Background: two endless tracks drive a window cleaning robot up wet, soapy glass. Each is built on a bought timing belt; design the running surface that goes on the belt's back.

- Belt: chloroprene with polyester cords, 18 mm wide, 54 teeth at 5 mm pitch. It runs over two wheels 90.15 mm apart, and its back lies 14.9 mm from their axes.
- Wheel flanges have a radius of 15.2 mm and must stay at least 1 mm off the glass.
- The housing round the track has a radius of 17.4 mm about the wheels' axes; nothing may rub.
- Load on the glass: 36 N a track; drive force 15 N.
- Fluid must be able to leave the contact.
- The surface flexes round the wheels at up to 81 rpm and must not peel.
- Volume: 80,000 a year.

Peeling is the main risk, so the tread is chloroprene like the belt and is vulcanised on to it in the mould. The belt's cords keep the length, and the rubber only has to grip.

Thickness follows from two limits. The flanges need 1 mm of clearance, so the outer radius must exceed 16.2 mm; the housing allows less than 17.4 mm. A tread of 1.6 mm gives 16.5 mm: 1.3 mm under the flanges and 0.9 mm to the housing.

Grooves across the full 18 mm width drain the fluid to both sides. They are 1.4 mm wide and 0.75 mm deep, one for each of the 54 belt teeth, and each lies over a tooth. About 0.85 mm of rubber remains under them.

About 90 mm of track lies on the glass, but the wheels carry the load, 18 N each, and the run between them hardly presses. With rubber of about 4 MPa the patch under a wheel is some 4 mm long. Its lands cover about 50 mm² and press with roughly 0.35 MPa, which the rubber bears easily. It gives by about 0.1 mm, so the flanges keep 1.2 mm.

The part in build123d (millimetres):

```python
"""Track."""

from functools import cache
from build123d import *

CUT = Mode.SUBTRACT
AXLE_H = 16.5
BELT_W = 18
BELT_PITCH = 5
BELT_TEETH = 54
WHEEL_TEETH = 18
BELT_BACK = 1
TREAD_DEPTH = 0.8
BELT_STRETCH = 0.3  # of its cords as fitted, which gives about 20 N of tension
WHEELBASE = ((BELT_TEETH - WHEEL_TEETH) * BELT_PITCH + BELT_STRETCH) / 2
WHEEL_R = 13.85
BELT_R = WHEEL_R + 0.05  # the land between its teeth


def belt_places():
    """The teeth along the belt's inner land, y outward, from the top of the sprocket toward the idler."""
    arc = WHEEL_TEETH * BELT_PITCH / 2
    places = []
    for k in range(BELT_TEETH):
        half, s = divmod(k * 2 * (WHEELBASE + arc) / BELT_TEETH, WHEELBASE + arc)
        x, angle = WHEELBASE / 2 - min(s, WHEELBASE), 180 * max(s - WHEELBASE, 0) / arc
        places.append(Rot(0, 0, 180 * half) * Location((x, 0), angle) * Pos(0, BELT_R))
    return places


@cache
def make_track():
    """The tread, which is moulded over the belt's back."""
    with BuildPart() as track:
        with BuildSketch():
            SlotCenterToCenter(WHEELBASE, 2 * AXLE_H)
            SlotCenterToCenter(WHEELBASE, 2 * (BELT_R + BELT_BACK), mode=CUT)
            with Locations(*[place * Pos(0, AXLE_H - BELT_R + 0.05) for place in belt_places()]):  # grooves drain the tread
                Rectangle(1.4, 2 * TREAD_DEPTH, mode=CUT)
        extrude(amount=BELT_W / 2, both=True)
    return track.part


result = make_track()
```
